In a shuffling toy robot this bar runs from hip to foot behind a second, driven bar, and keeps the sole level. Taken from the 2.5 mm ankle pin, the 3 mm hip pin is 46 mm higher and 9.4 mm further inboard; both pins lie across the robot. There is 6.8 mm of width at the hip and 8.1 mm at the ankle, and the driven bar's eyes come to 5.1 mm from the line through the pins. It swings 12° each way, 70 times a minute, greased. A child leaning on the head loads it with up to 63 N downward and 334 N·mm of sideways bending at the hip; 200,000 a year serve both sides.

PA6 is tough enough for a thin leg that gets pulled about, and runs on steel pins without bushes. The bores are 0.15 mm over the pins. The eyes are 7.8 mm across at the hip and 6.8 at the ankle, and stay clear of the driven bar.

The bar is 6.4 mm wide at the hip and 7.7 at the ankle, for about 0.2 mm of float a side. Between them it bends outward to make up the 9.4 mm.

Solid, it would sink and cool slowly. Pockets in both faces leave a 1.4 mm web between edge ribs and diagonals, like a truss. At the thigh, 334 / 38.9 + 63 / 26.4 gives about 11 MPa, which is low for PA6.

The mould parts down the middle so that both pocketed faces draw, and a slide cores the eyes. Front and back match, so half a turn suits the link to the other leg.

The part in build123d (millimetres):

```python
"""Leg link, drawn as on the left leg: x runs outboard from the robot's middle, y to the back from the line through the pins, z up from the floor. The middle of the ankle's eye is at (37, 0, 30)."""

import math
from build123d import *

PLAY = 0.1
RUNNING = 0.15  # clearance of bores on what turns in them
CRANK_Z = 88
THROW = 2.5
CRANK_PIN_X = 28.2
HIP_Z = 76
LEG_L = 46
YOKE_X = 24.2
PIN_D = 2.5
HIP_PIN_D = 3
EYE_X, EYE_T, EYE_R, HIP_EYE_R, THIGH_W, THIGH_Z, LEG_FLOAT = math.hypot(CRANK_PIN_X, THROW), 3.2, 3.4, 3.9, 6.4, 66, 0.2
THIGH_X = YOKE_X + LEG_FLOAT + THIGH_W / 2
STRUT_T, ANKLE_T = 6, 4  # front to back
FOOT_X = 37
ANKLE_Z = HIP_Z - LEG_L
ANKLE_W = 7.7
SHIN_Z, SHIN_X, SHIN_W, TRUSS_BAYS = 57, 31.8, 7.7, 3
X = Vector(1, 0, 0)
Z = Vector(0, 0, 1)
CUT, KEEP = Mode.SUBTRACT, Mode.INTERSECT
FRONT = -1
BACK = 1


def rise(run, degrees):
    return run * math.tan(math.radians(degrees))


def outline(corners, inset=0.0):
    """A polygon with rounded corners, moved in by inset."""
    points = [Vector(c[0], c[1]) for c in corners]
    turn = math.copysign(1, sum(a.cross(b).Z for a, b in zip(points, points[1:] + points[:1])))
    marks = []
    for k, (p, corner) in enumerate(zip(points, corners)):
        a, b = (p - points[k - 1]).normalized(), (points[(k + 1) % len(points)] - p).normalized()
        bend = math.atan2(a.cross(b).Z, a.dot(b))
        inward = Z.cross(a + b).normalized() * turn
        p, hand = p + inward * (inset / math.cos(bend / 2)), math.copysign(1, bend * turn)
        r = max(corner[2] - hand * inset, 0.3) if corner[2:] and corner[2] else 0
        run = r * abs(math.tan(bend / 2))
        marks.append((p - a * run, p + inward * (hand * r * (1 / math.cos(bend / 2) - 1)), p + b * run) if r else (p,))
    edges = []
    for this, following in zip(marks, marks[1:] + marks[:1]):
        edges += ([Edge.make_three_point_arc(*this)] if len(this) > 1 else []) + [Edge.make_line(this[-1], following[0])]
    return Face(Wire(edges))


def both(half):
    """The corners of a symmetric outline, from those of its right half."""
    return [*half, *((-c[0], *c[1:]) for c in reversed(half) if c[0])]


def pulled(plane, sketch, start, end, draft):
    """The sketch extruded from start to end along the plane's normal, narrowing by the draft."""
    face = sketch.faces()[0]
    way = face.normal_at() * abs(end - start)
    solid = Solid.extrude_taper(face, way, draft) if draft else Solid.extrude(face, way)
    return plane.offset(start).location * (solid if (solid.center().Z > 0) == (end > start) else solid.mirror(Plane.XY))


def along_y(sketch, start, end, draft=0.0):
    return pulled(Plane.XZ, sketch, -start, -end, draft)


def peg(at, way, d, length, draft=0.0):
    """A boss, pin or hole, d across where it starts; it narrows by the draft, or widens if that is negative."""
    plane = Plane(at, z_dir=way)
    return Solid.make_cone(d / 2, d / 2 - rise(length, draft), length, plane) if draft else Solid.make_cylinder(d / 2, length, plane)


def leg_holes():
    return [peg((20, 0, z), X, d + RUNNING, 25) for z, d in ((HIP_Z, HIP_PIN_D), (ANKLE_Z, PIN_D))]


top = HIP_Z

edges = [(EYE_X, EYE_T, CRANK_Z + 5), (EYE_X, EYE_T, CRANK_Z - 5), (THIGH_X, THIGH_W, HIP_Z + HIP_EYE_R + PLAY), (THIGH_X, THIGH_W, THIGH_Z), (SHIN_X, SHIN_W, SHIN_Z), (FOOT_X, ANKLE_W, ANKLE_Z + EYE_R), (FOOT_X, ANKLE_W, ANKLE_Z - 5)]
low, high = ANKLE_Z + 6, SHIN_Z + 2
step = (high - low) / TRUSS_BAYS
across = lambda z, way: (SHIN_X + (FOOT_X - SHIN_X) * (SHIN_Z - z) / (SHIN_Z - ANKLE_Z - EYE_R) + way * (SHIN_W / 2 - 1.3), z)
with BuildPart() as bar:
    with BuildSketch(Plane.YZ.offset(20)):
        add(outline(both([(ANKLE_T / 2, ANKLE_Z), (STRUT_T / 2, SHIN_Z), (STRUT_T / 2, HIP_Z)])))
        with Locations((0, ANKLE_Z)):
            Circle(EYE_R)
        with Locations((0, (HIP_Z + top) / 2)):
            SlotCenterToCenter(top - HIP_Z, 2 * HIP_EYE_R, rotation=90) if top > HIP_Z else Circle(HIP_EYE_R)
    extrude(amount=25)
    add(along_y(outline([(x - w / 2, z) for x, w, z in edges] + [(x + w / 2, z) for x, w, z in reversed(edges)]), -5, 5), mode=KEEP)
    pockets = [[(SHIN_X - 3.2, high + 1.2), (SHIN_X + 1.1, high + 1.2), (THIGH_X + 1.3, THIGH_Z), (THIGH_X + 1.3, HIP_Z - 4.5), (THIGH_X - 1.3, HIP_Z - 4.5), (THIGH_X - 1.3, THIGH_Z)]]  # up the thigh
    for k in range(2 * TRUSS_BAYS + 1):
        z, way = low + k * step / 2, (-1) ** (k + 1)
        pockets.append([across(max(z - step / 2 + 0.4, low), way), across(min(z + step / 2 - 0.4, high), way), across(z, -way * 0.55)])
    add([along_y(outline([(*at, 0.4) for at in pocket]), face * 0.7, face * 3.2) for pocket in pockets for face in (FRONT, BACK)], mode=CUT)
    add(leg_holes(), mode=CUT)

result = bar.part
```
